At the front of a music box, the drum's plastic journal needs a bearing that can also be moved along the axis to set the drum's end play to about 0.1 mm. After setting, the frame is staked over it.

Take the face toward the drum as z=0. The journal is 2.45 mm across and enters 1.96 mm; the drum's flat flange bears on that face with up to 14 N. The frame's cradle is tapped M5 × 0.5 and holds the part from z=1.6 to z=4.9. Only the front is within reach for setting, and the part may stand out up to 1 mm there. The drum turns about four times a minute, greased. Quantity: 500,000 a year.

Setting and bearing can be one hollow screw, turned from free-cutting brass bar, which machines quickly and runs well against plastic.

The fine thread moves it 0.5 mm a turn, so 0.1 mm of end play is a fifth of a turn, easy to set by hand. It is 5.3 mm long, fills the cradle and stands out 0.4 mm.

The bore is reamed to 2.5 mm, 0.05 mm over the journal. A head would stop the screw's travel, so it has none; a socket for a 2.5 mm hexagon key is broached from the front. At 2.56 mm across flats it is just wider than the bore, so the broach cuts little more than the corners. It stops 2.1 mm from the thrust face, which leaves the journal a fully round bearing. A 3.4 mm mouth, 1.5 mm deep, leads in broach and key. Both ends are chamfered to start the thread.

The part in CadQuery (millimetres):

```python
"""Pivot screw. Hollow set screw; z = 0 is the face that bears on the drum's flange."""

import math

import cadquery as cq

PIVOT_D = 5
PIVOT_L = 5.3
PIVOT_MOUTH = 3.4
PIVOT_BORE, PIVOT_MOUTH_L, PIVOT_CHAMFER = 2.5, 1.5, 0.3
SOCKET_AF, SOCKET_FLOOR = 2.56, 2.1  # for a 2.5 hexagon key, ISO 2936

pivot = (
    cq.Workplane("XY")
    .circle(PIVOT_D / 2)
    .extrude(PIVOT_L)
    .edges("%CIRCLE")
    .chamfer(PIVOT_CHAMFER)
    .faces(">Z")
    .workplane()
    .cboreHole(PIVOT_BORE, PIVOT_MOUTH, PIVOT_MOUTH_L)
)
socket = (
    cq.Workplane("XY")
    .workplane(offset=SOCKET_FLOOR)
    .polygon(6, SOCKET_AF / math.cos(math.pi / 6))
    .extrude(PIVOT_L)
)

result = pivot.cut(socket)
```
